A powered prosthetic hand has twelve small joints and worm bearings, each needing a plain bearing on both sides. One part should serve all of them.

- Pins and shafts: 3 mm, steel, hardened at the knuckles and worms. A worm's shaft has a 3.012 mm seat for the worm, which goes in through one of the bearings.
- Housings: aluminium 7075-T6 walls from 1.92 to 4.1 mm thick. The tightest are a 6.4 mm drum, lightly loaded, with a trough and pockets that come within 2.81 mm of the bearing's axis; the worm's bracket, whose front face is 2.9 mm from the axis; and a 7 mm lug, which needs at least 1.2 mm of metal about the hole, and has a screw's thread crossing above it, 3.2 mm from the axis.
- Beside each wall there is a 0.6 mm gap to the next part (0.575 mm at a worm), and the bearing must keep the two apart.
- At the worm, nothing wider than 6 mm across fits in the gap.
- Worst loads, standing still: 650 N across the pin at a knuckle, and 980 N along it at a worm, whose end face starts at 3.6 mm diameter and is about 40% cut away by its thread beyond 4.75 mm.
- Motion is slow swinging, or up to 354 rpm at the worm, with grease.
- 7,200 a year.

Both loads can be met by one flanged bush. Phosphor bronze runs well on steel with grease, and the part is turned, reamed and cut off from bar in one chucking, which suits 7,200 a year.

The body is 4.5 mm outside, for a 4.48 mm press hole; the 7 mm lug then keeps 1.26 mm of wall at its edge but only 0.96 mm under the screw's thread, the worm's bracket 0.66 mm at its front, and the drum 0.96 mm on its round face, down to 0.57 mm at the trough. Even a ring 0.57 mm thick all round would be stretched to only about 220 MPa by the 0.02 mm press, and 7075-T6 yields at about 500 MPa. But the lug's 0.96 mm misses the 1.2 mm that it needs. The body must come down to 4 mm and the press holes to 3.98 mm, which leaves 3.2 − 1.99 = 1.21 mm under the thread; the bore would then close by about 0.013 mm, to 3.017 mm, and still pass the worm shaft's seat. The body is 1.9 mm long, so it fits the thinnest housing without standing out. The bore is 3.03 mm. Pressing the bush in closes it by about 0.01 mm, to 3.02 mm, which still lets the worm shaft's 3.012 mm seat through.

The flange is 5.8 mm across and 0.5 thick, leaving about 0.1 mm of play in the gap, and 0.075 mm at a worm. A worm bears on the ring between 3.6 and 5.8 mm, of which its thread leaves about 12.6 mm², so 980 N gives 78 MPa. Across the pin, 650 / (3.03 × 2.4) is about 90 MPa, acceptable for a load that stands still.

The last 0.5 mm of the body tapers by 0.15 mm a side, so that the bush starts straight in its hole.

CAD program (build123d, mm):

```python
"""Bush."""

import math
from build123d import *

PIVOT_D = 3
RUN = 0.03
BUSH_D, BUSH_L, BUSH_LEAD, FLANGE_D, FLANGE_T = 4.5, 1.9, 0.5, 5.8, 0.5


def blended(corners):
    """For each corner (u, v[, radius]): where its arc starts, its middle, its end, and its radius, positive in a left turn."""
    points, arcs = [Vector(c[0], c[1]) for c in corners], []
    for k, corner in enumerate(corners):
        here = points[k]
        if len(corner) == 2:
            arcs.append((here, here, here, 0))
            continue
        back, on = (points[k - 1] - here).normalized(), (points[(k + 1) % len(points)] - here).normalized()
        half, radius = math.acos(back.dot(on)) / 2, corner[2]
        middle = here + (back + on).normalized() * (radius / math.sin(half) - radius)
        arcs.append((here + back * (radius / math.tan(half)), middle, here + on * (radius / math.tan(half)), math.copysign(radius, on.cross(back).Z)))
    return arcs


def outline(corners, plane=Plane.XY):
    """A sketch through corners with their radii."""
    arcs = blended(corners)
    with BuildSketch() as sketch:
        with BuildLine():
            for before, (start, middle, end, radius) in zip(arcs[-1:] + arcs, arcs):
                if (start - before[2]).length > 1e-6:
                    Line(before[2], start)
                if radius:
                    ThreePointArc(start, middle, end)
        make_face()
    return plane * sketch.face()


BUSH = [((PIVOT_D + RUN) / 2, BUSH_L), (BUSH_D / 2 - 0.15, BUSH_L), (BUSH_D / 2, BUSH_L - BUSH_LEAD), (BUSH_D / 2, 0), (FLANGE_D / 2, 0), (FLANGE_D / 2, -FLANGE_T), ((PIVOT_D + RUN) / 2, -FLANGE_T)]
corners = BUSH

with BuildPart() as part:
    revolve(outline(corners, Plane.XZ), Axis.Z)

result = part.part
```
